When power fails, a pin must stop the motor shaft of a robot's shoulder or base joint by catching this piece. It sits round a Ø20 hub, clamped with 240 N between the hub's Ø30 flange and a Ø31 washer 1.5 mm above it, and must slip there, greased, when overloaded. The pin stands parallel to the shaft at a radius of 34.5 mm. Raised, it is Ø4.96 at this height; lowered, only its Ø1.8 neck is left, and the piece must pass it freely. A fixed wall also begins at a radius of 33.6. The gear behind the shaft has a ratio of 101, and the joint may turn no more than 1° before it is caught. The shaft normally turns at up to 1,000 rpm when the pin rises, and in the worst case at 3,000. Yearly need: 8,000.

One degree at the joint is 101° at the shaft, so four arms at 90° are enough, and three at 120° are not.

The arms end at a radius of 33.1 mm. That clears the lowered pin's neck by 0.5 mm and overlaps the raised pin by 1.1 mm.

The blow grows with the piece's inertia and stiffness, so it is slim: a ring of only Ø26 round a 20.3 mm bore, and arms that taper from 5 to 2 mm. The taper spreads the bending along the arm. I estimate 0.3 kN at full speed, still to be tested. At a radius of 18 mm, where the arm is 4.2 mm wide, that gives 300 × 14.5 / 4.4 mm³ = 990 MPa. Mild steel would stay bent, so the material is 301 in spring temper. R4 blends ease the roots.

The shape is flat, so it is cut by laser from 1.5 mm sheet and tumbled to take the burrs off the sliding faces.

The part in build123d (millimetres):

```python
"""Large brake star."""

import math
from dataclasses import dataclass
from build123d import *

GAP = 0.3  # between two links, under the band
BAND_STEP = 1.2  # a port's lip is turned down by this for the two rings
POST_INSET = 7  # standoffs and cap screws, from the outside
PIN_INSET, PIN_ANGLE = 9, 120  # brake pin
PIN_NECK = 1.8
END_TURNS, STATOR_DROP = 3.5, 2.5
BEARING_RELIEF = 0.4
SEAL_STOP = 0.8
NOSE_SEAL = (13, 19, 3)
MOUTH_DEPTH = 1.1
STAR_Z, STAR_T, STAR_SEAT, STAR_ARMS = 5.6, 1.5, 20, 4
STAR_RING, STAR_TIP, STAR_BLEND = 26, 2, 4
CLUTCH_PLAY = 0.3
THRUST_T = 0.6
DISC_Z, DISC_RESERVE = STAR_Z + STAR_T + THRUST_T, 0.25  # the disc spring stands half a turn of its nut short of flat
GASKET_SQUEEZED = 2.05


@dataclass(frozen=True)
class Size:
    """One size of joint. Z is its axis, toward the cap; the port lies along X."""
    name: str
    r: float  # barrel
    port: float  # axis to the port's face
    out: float  # port's axis to the output end
    lip: float  # length of the port's lip
    bore: float  # radius of the port's bore
    rim: float  # height of the slanted rim on the axis
    slant: float
    crown: float  # height of the cap's top on the axis
    crown_slant: float
    spread: float  # two cap screws stand so many degrees beside the port, the third opposite
    deck: float
    seam_screw: float
    seam_count: int
    gear_r: float
    spline_r: float
    flex_r: float
    spline_depth: float  # output end to the crossed roller bearing
    gear_depth: float  # output end to the web
    web: float
    gear_screw: float
    gear_count: int
    gear_screw_length: float
    flange_screw_length: float
    stator_r: float
    stack: float
    rotor_r: float
    bearing: tuple
    seal: tuple
    disc: tuple  # the brake's disc spring: thickness and free height
    star_root: float  # width of the star's arms at its ring
    flange_ring: float  # bores of the O-rings under the circular spline and on the flexspline's brim
    brim_ring: float

    end = property(lambda s: -s.out)
    floor = property(lambda s: s.end + s.gear_depth)
    bearing_z = property(lambda s: s.floor + s.seal[2] + SEAL_STOP + BEARING_RELIEF)
    hub_top = property(lambda s: s.bearing_z + s.bearing[2])
    stack_z = property(lambda s: s.deck - STATOR_DROP - END_TURNS - s.stack)
    spline_z = property(lambda s: s.end + 0.5)
    flange_z = property(lambda s: s.end - GAP - s.lip)
    cam_top = property(lambda s: s.end + s.spline_depth + 4)
    cam_seat = property(lambda s: s.bearing[0] / 2 - 1)
    cam_flat = property(lambda s: s.cam_seat - 0.7)
    rotor_seat = property(lambda s: s.bearing[0] / 2 + 1)
    tube_z = property(lambda s: s.flange_z + MOUTH_DEPTH)
    nose_z = property(lambda s: s.spline_z - NOSE_SEAL[2])
    nut_z = property(lambda s: DISC_Z + s.disc[0] + DISC_RESERVE)
    notch_depth = property(lambda s: (s.lip + KEY_D) / 2 + 0.3)
    lip_r = property(lambda s: s.r - BAND_STEP)
    gear_circle = property(lambda s: s.gear_r - s.gear_screw)
    spline_circle = property(lambda s: s.spline_r - s.gear_screw)
    plate_r = property(lambda s: s.r - 3.8)
    board_r = property(lambda s: s.r - 3.1)
    star_r = property(lambda s: s.r - PIN_INSET - PIN_NECK / 2 - 0.5)
    cap_seat = property(lambda s: s.rim + GASKET_SQUEEZED / math.cos(math.radians(s.slant)))
    post_angles = property(lambda s: (s.spread, 180, -s.spread))
    posts = property(lambda s: [polar(s.r - POST_INSET, a) for a in s.post_angles])
    pin = property(lambda s: polar(s.r - PIN_INSET, PIN_ANGLE))
    gear_holes = property(lambda s: circle_of(s.gear_circle, s.gear_count, 0 if s.gear_count == 8 else 180 / s.gear_count))
    spline_holes = property(lambda s: circle_of(s.spline_circle, s.gear_count, 180 / s.gear_count))
    rim_plane = property(lambda s: Plane((0, 0, s.rim)).rotated((0, -s.slant, 0)))


LARGE = Size("Large", r=43.5, port=60, out=59.7, lip=9, bore=39.5, rim=32.6, slant=18, crown=53.5, crown_slant=8, spread=60,
             deck=1.5, seam_screw=4, seam_count=10, gear_r=40, spline_r=30, flex_r=21.8, spline_depth=7, gear_depth=22, web=6,
             gear_screw=3, gear_count=12, gear_screw_length=20, flange_screw_length=12,
             stator_r=30, stack=16, rotor_r=18, bearing=(20, 32, 7), seal=(20, 26, 4), disc=(0.55, 1.35), star_root=5, flange_ring=45, brim_ring=65)
KEY_D = 3


def polar(r, angle):
    return r * math.cos(math.radians(angle)), r * math.sin(math.radians(angle))


def circle_of(r, count, first=0):
    return [polar(r, first + 360 * k / count) for k in range(count)]


s = LARGE

foot, root, tip = STAR_RING / 2 - 0.5, s.star_root / 2, STAR_TIP / 2
with BuildPart() as piece:
    with BuildSketch() as plan:
        Circle(STAR_RING / 2)
        with PolarLocations(0, STAR_ARMS):
            Polygon((foot, -root), (s.star_r, -tip), (s.star_r, tip), (foot, root), align=None)
        fillet(plan.vertices().filter_by(lambda v: Vector(v).length < STAR_RING / 2 + 1), STAR_BLEND)
        fillet(plan.vertices().filter_by(lambda v: Vector(v).length > s.star_r - 0.1), 0.5)
        Circle((STAR_SEAT + CLUTCH_PLAY) / 2, mode=Mode.SUBTRACT)
    extrude(amount=STAR_T)

result = piece.part
```
